We need 1,000 a year of the long rail that joins two legs along the side of a dining table, two to a table. The leg flats are 1,073 mm apart and 25.6 mm wide.

From the rail's midpoint and top edge, its neighbours are these. A cross rail meets the inner face at the middle with an upright tongue 8 mm thick, 10 mm long and 82 mm high. Near each end an 82 mm high corner brace brings a tongue 8 mm wide and 6 mm long, centred 500.3 mm out, and two 4 mm screws 511.3 mm out, 12 and 48 mm down, reaching 17.5 mm in. A board lies on top, held by 4 mm screws 150 mm to each side that reach 22.5 mm down. Someone sitting on the table puts 500 N on the middle of this rail. Knees need the space from 103 mm below its top edge.

The cross rail's groove falls where the bending is greatest, so it settles the section. The apron is ash, 22 x 82 mm, and the groove is 10.5 mm deep, under half the thickness. That leaves 11.5 mm behind it. Under 500 N the moment is 500 x 1,073 / 4 = 134 Nm, and 134,000 / 12,900 mm³ gives 10.4 MPa even if the glued tongue carries nothing.

The groove is 8.2 mm wide for an 8 mm tongue, and 0.5 mm deeper than the tongue is long, so glue has somewhere to go. The two brace grooves follow the same rule at 8.2 x 6.5 mm. All three run the full height, so the router passes straight through.

Pilots are 2.8 mm: 18 mm deep for the braces and 24 mm for the board screws. Both halves are alike, so one piece serves either side of the table. It is planed, sawn, routed, drilled in a jig and lacquered.

CAD program (OpenSCAD, mm):

```openscad
// Side apron. The origin is in the middle of its underside, and its top edge is at z = APRON_H.

$fn = 96;

GLUE_GAP = 0.1;
LEG_Y = 555;
FLAT = 18.5;
APRON_H = 82;
EASE_R = 1;
APRON_T = 22;
SIDE_APRON_L = 2 * (LEG_Y - FLAT);
TONGUE_T = 8;
TONGUE_L = 10;
GROOVE_W = TONGUE_T + 2 * GLUE_GAP;
GROOVE_DEPTH = TONGUE_L + 0.5;
BRACE_L = 76;
KEY_W = 8;  // the corner brace's tongue
KEY_L = 6;
KEY_IN = 10;  // from the brace's tip to the tongue's middle
KEYWAY_W = KEY_W + 2 * GLUE_GAP;
KEYWAY_DEPTH = KEY_L + 0.5;
BRACE_REACH = APRON_T / 2 + BRACE_L / sqrt(2) - FLAT;  // from the apron's end to the brace's tip
PILOT_D = 2.8;
BRACE_SCREW_IN = 21;
BRACE_SCREW_DOWN = [12, 48];
BOARD_SCREW_Y = 150;
SHORT_PILOT = 18;
LONG_PILOT = 24;
SIDES = [-1, 1];
SIDE_APRON_PILOTS = [for (t = SIDES) [t * BOARD_SCREW_Y, 0]];
EPS = 0.01;

function apron_pilots(length) =
    [for (s = SIDES, down = BRACE_SCREW_DOWN)
        [s * (length / 2 - BRACE_REACH + BRACE_SCREW_IN), APRON_H - down]];

function keyway_x(length) = length / 2 - BRACE_REACH + KEY_IN;

// Upright groove in the inner face, centred on x.
module groove(x, width, depth) {
    translate([x - width / 2, APRON_T / 2 - depth, -EPS])
        cube([width, depth + EPS, APRON_H + 2 * EPS]);
}

// Its inner face looks toward +y.
module apron_blank(length) {
    difference() {
        translate([-length / 2, 0, 0])
            rotate([90, 0, 90])
                linear_extrude(height = length)
                    offset(r = EASE_R)
                        translate([-APRON_T / 2 + EASE_R, EASE_R])
                            square([APRON_T - 2 * EASE_R, APRON_H - 2 * EASE_R]);

        // grooves for the braces
        for (s = SIDES)
            groove(s * keyway_x(length), KEYWAY_W, KEYWAY_DEPTH);

        for (p = apron_pilots(length))
            translate([p[0], APRON_T / 2 + EPS, p[1]])
                rotate([90, 0, 0])
                    cylinder(d = PILOT_D, h = SHORT_PILOT + EPS);
    }
}

module apron() {
    difference() {
        apron_blank(SIDE_APRON_L);

        // groove for the cross rail
        groove(0, GROOVE_W, GROOVE_DEPTH);

        for (p = SIDE_APRON_PILOTS)
            translate([p[0], p[1], APRON_H - LONG_PILOT])
                cylinder(d = PILOT_D, h = LONG_PILOT + EPS);
    }
}

apron();
```
